- Bottom member of the front window in a glazed show booth.
- Heights count from the ledge that it stands on, x from the window's middle, depth from the inner face.
- Two stiles, 19 thick, stand 532 apart. Each has a full-length rebate at its inner edge, 10 wide and 6 deep.
- The ledge, 19 thick, has holes for 4 x 40 screws from below at x = ±130 and depth 9.5.
- The glass is 547 wide and 4 thick, with its lower edge at 37.5. Its soft edge channel needs a seat 10 high and 6 deep, open to the inside, whose floor is at 35.
- A strip 6 thick shuts the glass in from inside. Its 3 x 20 screws sit at height 27 and x = 0 and ±200.
- A visitor's 200 N on the glass pulls up to 120 N on one of them.
- One a year, indoors.

The glass settles the section. Its seat has a floor at 35 and is 10 high, so the sill is 45 high, with a rebate 10 x 6 along the top of its inner face.

It is 19 mm planed oak. The front part, 13 thick, fits between the stiles at 532. Behind it a lap 6 thick runs 9.8 into each stile's rebate and is glued there, so the stiles need no mortise.

The strip's screws enter by 14. Their pilots are 2.1 across and 15 deep, which leaves 3.4 of wood before the outer face, so nothing shows. I expect 14 mm of thread in oak to hold several times the 120 N.

From below, two pilots of 2.8 at ±130 are 23 deep for the 21 mm of screw that passes the ledge. They lie 70 or more from the strip's pilots, so the holes never meet.

The part in FreeCAD (millimetres):

```python
"""Front sill. It lies on its inner face, z = 0: height runs along y from the ledge, and depth along z."""

import FreeCAD as App
import Part
from FreeCAD import Vector

BOARD = 19  # planed oak
FIT = 0.2  # room for glue
BOOTH_W, BOOTH_FRONT, BOOTH_BACK = 670, -280, 375
POST_W = 32
POST_D = 45
BOOTH_D = BOOTH_BACK - BOOTH_FRONT
FRONT_SPAN, SIDE_SPAN = BOOTH_W - 2 * POST_W, BOOTH_D - 2 * POST_D
SILL_H = 45
FRONT_STILE_W = 37
SIDE_STILE_W = 50
GLAZING = (10, 6)  # the rebate for glass inside each window: width, depth
WINDOW_W = {"Front": FRONT_SPAN - 2 * FRONT_STILE_W, "Side": SIDE_SPAN - 2 * SIDE_STILE_W}
BEAD_W = 36
BEAD_PILOT = 15
CROSS_BEAD_SCREWS = [200 * (k - 1) for k in range(3)]
SILL_SCREWS = 260
BACK = Vector(0, 1, 0)
UP = Vector(0, 0, 1)
SIDES = (-1, 1)


def drilled(start, way, d, depth):
    """A blind hole with the drill's point."""
    end = start + way * depth
    return Part.makeCylinder(d / 2, depth, start, way).fuse(Part.makeCone(d / 2, 0, 0.3 * d, end, way))


def pilots(points, way, d, depth):
    return [drilled(p, way, round(0.7 * d, 1), depth) for p in points]


length = WINDOW_W["Front"]

wide, deep = GLAZING
rail = Part.makeBox(length, SILL_H, BOARD - deep, Vector(-length / 2, 0, deep))
tongue_l = length + 2 * (wide - FIT)
rail = rail.fuse(Part.makeBox(tongue_l, SILL_H - wide, deep, Vector(-tongue_l / 2, 0, 0))).removeSplitter()
rail = rail.cut(pilots([Vector(s * SILL_SCREWS / 2, 0, BOARD / 2) for s in SIDES], BACK, 4, 23))
rail = rail.cut(pilots([Vector(x, SILL_H - BEAD_W / 2, 0) for x in CROSS_BEAD_SCREWS], UP, 3, BEAD_PILOT))

result = rail
Part.show(result)
```
